A sun gear in a two-stage reducer floats along the axle together with its carrier. Something has to keep it off the parts at both ends.
- Datum: the sun's motor end, z toward the wheel. The sun is 23.9 mm long, with a 5 mm bore that widens to 7.2 mm over the last 1.5 mm at the wheel end.
- At z −0.6 mm is the end face of the motor's pinion, turning 2,400 rpm faster than the sun.
- At z 24.5 mm is the flat face of the output carrier, turning 450 rpm slower.
- The sun should float 0.25 mm each way. The teeth are straight, so end loads are light.
- Both faces are hard or tough steel, in grease for life.
- 1,000 a year.

Steel would rub on steel at both ends, so I turn one pin from phosphor bronze, long enough to act as the stop on either side. The faces are 25.1 mm apart; less 0.25 mm of float at each end, the pin is 24.6 mm long. It stands 0.35 mm out of the sun at both ends, so the sun itself never touches.

The shank is 4.95 mm across and is bonded in the 5 mm bore. A 7 mm head, 1.85 mm thick, rests on the floor of the wider part. It fixes the pin's position without a gauge and takes the thrust from the carrier without loading the bond.

At the fast end a 0.5 mm chamfer leaves a face just under 4 mm across, which slides at no more than 0.5 m/s.

The model, in build123d:

```python
"""Thrust pin. z = 0 is the pin's own motor end, 0.35 mm before the sun's; z points toward the wheel."""

import math
from build123d import *

SLIP = 0.05
MAIN_BEARING, MAIN_X, SPACER_L = (60, 78, 10), 49, 2
NUT_X = MAIN_X + 2 * MAIN_BEARING[2] + SPACER_L
NUT_L = 4.5
PLANET1_W = 8
PLANET2_W = 14
WASHER_T = 0.5
END_PLAY = 0.1
RUN_GAP = 0.5
CHEEK_T = 3
CARRIER_T = 5.8
SIDE = WASHER_T + END_PLAY
OUTPUT_X = NUT_X + NUT_L + RUN_GAP
PLANET2_X = OUTPUT_X - SIDE - PLANET2_W
CHEEK2_X = PLANET2_X - SIDE - CHEEK_T
CARRIER_X = CHEEK2_X - RUN_GAP - CARRIER_T
PLANET1_X = CARRIER_X - SIDE - PLANET1_W
SUN1_X = PLANET1_X - 0.5
SUN1_W = PLANET1_W + 0.5
SUN2_L = PLANET2_X + PLANET2_W - CARRIER_X
THRUST_D, THRUST_PLAY = 5, 0.25  # at each end of the pin that keeps the first carrier off its neighbours
THRUST_HEAD_D, THRUST_SINK = 7, 1.5  # its head seats in the second sun
THRUST_X = SUN1_X + SUN1_W + THRUST_PLAY
THRUST_L = OUTPUT_X - THRUST_PLAY - THRUST_X
SUN2_INSIDE = [(THRUST_D, SUN2_L - THRUST_SINK, 0.3), (THRUST_HEAD_D + 0.2, SUN2_L, (0, 0.7))]
THRUST_OUTSIDE = [(THRUST_D - SLIP, CARRIER_X + SUN2_INSIDE[0][1] - THRUST_X, 0.5), (THRUST_HEAD_D, THRUST_L, (0, 0.3))]


def flank(steps, way):
    """The (radius, z) corners of turned steps, with their chamfers; way is 1 outside and -1 in a bore."""
    corners, z0 = [], 0
    for k, (d, z1, edge) in enumerate(steps):
        first, last = edge if isinstance(edge, tuple) else (edge, edge)
        if k > 0:
            first = min(first, max(way * (d - steps[k - 1][0]) / 2, 0))
        if k < len(steps) - 1:
            last = min(last, max(way * (d - steps[k + 1][0]) / 2, 0))
        corners += [(d / 2 - way * first, z0), (d / 2, z0 + first)] if first else [(d / 2, z0)]
        corners += [(d / 2, z1 - last), (d / 2 - way * last, z1)] if last else [(d / 2, z1)]
        z0 = z1
    return [p for p, before in zip(corners, [(-1, -1), *corners]) if math.dist(p, before) > 1e-6]


def half_section(outside, inside=None, grooves=()):
    """Half the section of a turned piece, to be revolved about z."""
    with BuildSketch(Plane.XZ, mode=Mode.PRIVATE) as section:
        Polygon(*flank(outside, 1), *flank(inside or [(0, outside[-1][1], 0)], -1)[::-1], align=None)
        for root_d, z, width in grooves:
            with Locations((root_d / 2, z)):
                Rectangle(2, width, align=Align.MIN, mode=Mode.SUBTRACT)
    return section.sketch


outside = THRUST_OUTSIDE
inside = None

section = half_section(outside, inside)
with BuildPart() as piece:
    revolve(section, Axis.Z)

result = piece.part
```
